Between two steel plates in a motor's holding brake turns a carrier for two bonded friction rings, each 86 mm outside, 70 mm inside and 1.5 mm thick, with their backs 2.5 mm apart. It must pass 27.5 N m to a hub on the shaft yet slide freely along it; the hub is a 35.7 mm square with corners rounded off to about 45 mm diameter, and runs from 0.7 mm behind the rear ring's seat to 19.3 mm in front of it. One steel plate surrounds the hub with a 58 mm bore. At assembly the carrier is pushed blind onto the hub from behind, and must catch it more than 20 mm before its final place. Yearly need: 5,000.

A thin disc with a long square sleeve would waste most of a machined blank, so it is die-cast in A380. Only what matters is cut: both ring seats in one chucking, so they run parallel, and the square hole by broach.

The sleeve reaches 21.5 mm from the rear seat. With the hub's 0.7 mm behind that seat, it catches the hub 22.2 mm before home, and a 1.5 mm lead-in at 45° helps it find the square. The 36 mm hole leaves 0.3 mm of play for sliding. At 27.5 N m each flat carries about 525 N near its corner, spread along the 20 mm hub.

The sleeve's wall is 4.5 mm at the foot, so its corners reach 55 mm and clear the 58 mm bore; the draft thins it to 3.8 mm near the mouth. The web stays 3.5 mm thick inside the seats, and the 0.5 mm step on each face centres the friction rings for bonding.

The part in CadQuery (millimetres):

```python
"""Friction disc."""

import math
import cadquery as cq

STOCK = 0.5  # on cast faces that are machined
DISC_T = 2.5
LINING_T = 1.5
DISC_D, LINING_BORE, LINING_PLAY, DISC_DRAFT = 86, 70, 0.4, 2.2
SLEEVE_H, SLEEVE_WALL, SLEEVE_LEAD, BROACH_STOCK = 21.5, 4.5, 1.5, 0.25  # so high that the sleeve catches the hub more than 20 mm before home
HUB_SQUARE = 36
HUB_D = 46


def tan(degrees):
    return math.tan(math.radians(degrees))


def drafted(sketch, length, angle):
    """A prism from z = 0 upward that narrows by the draft angle."""
    return cq.Workplane("XY").placeSketch(sketch).extrude(length, taper=angle)


def hanging(part, z):
    return part.rotate((0, 0, 0), (1, 0, 0), 180).translate((0, 0, z))


def grown_square(amount=0):
    """The hub's drive square with its rounded corners, grown by the amount all round."""
    square = (
        cq.Sketch()
        .rect(HUB_SQUARE + 2 * amount, HUB_SQUARE + 2 * amount)
        .circle(HUB_D / 2 + amount, mode="i")
        .vertices()
        .fillet(2 + amount)
        .reset()
    )
    return square.moved(cq.Location((0, 0, 0), (0, 0, 1), 45))


def disc_core():
    """Cores the sleeve's square hole and its lead-in."""
    lead = drafted(grown_square(SLEEVE_LEAD), SLEEVE_LEAD + 2 * BROACH_STOCK, 45)
    hole = drafted(grown_square(-BROACH_STOCK), SLEEVE_H + STOCK, DISC_DRAFT)
    return hanging(lead.union(hole), SLEEVE_H)


def disc_casting():
    """The carrier of the two linings as it leaves the die; z = 0 is the rear lining's seat."""
    r, top = DISC_D / 2, DISC_T + STOCK
    sleeve = drafted(grown_square(SLEEVE_WALL), SLEEVE_H - top, DISC_DRAFT)
    reach = HUB_D / 2 + SLEEVE_WALL + 1
    return (
        cq.Workplane("XZ")
        .polyline([(0, -STOCK), (r, -STOCK), (r - (top + STOCK) * tan(DISC_DRAFT), top), (0, top)])
        .close()
        .revolve(360, (0, 0, 0), (0, 1, 0))
        .union(sleeve.translate((0, 0, top)))
        .edges(cq.selectors.BoxSelector((-reach, -reach, top - 0.1), (reach, reach, top + 0.1), boundingbox=True))
        .fillet(1)
        .cut(disc_core())
    )


def make_brake_lining(grown=0):
    return (
        cq.Workplane("XY")
        .circle(DISC_D / 2 + grown)
        .circle(LINING_BORE / 2 - grown)
        .extrude(LINING_T)
    )


lining = make_brake_lining(LINING_PLAY)
disc = (
    disc_casting()
    # seats of the linings
    .cut(lining.translate((0, 0, DISC_T)))
    .cut(hanging(lining, 0))
    .cut(cq.Workplane("XY").placeSketch(grown_square()).extrude(SLEEVE_H, both=True))
)

result = disc
```
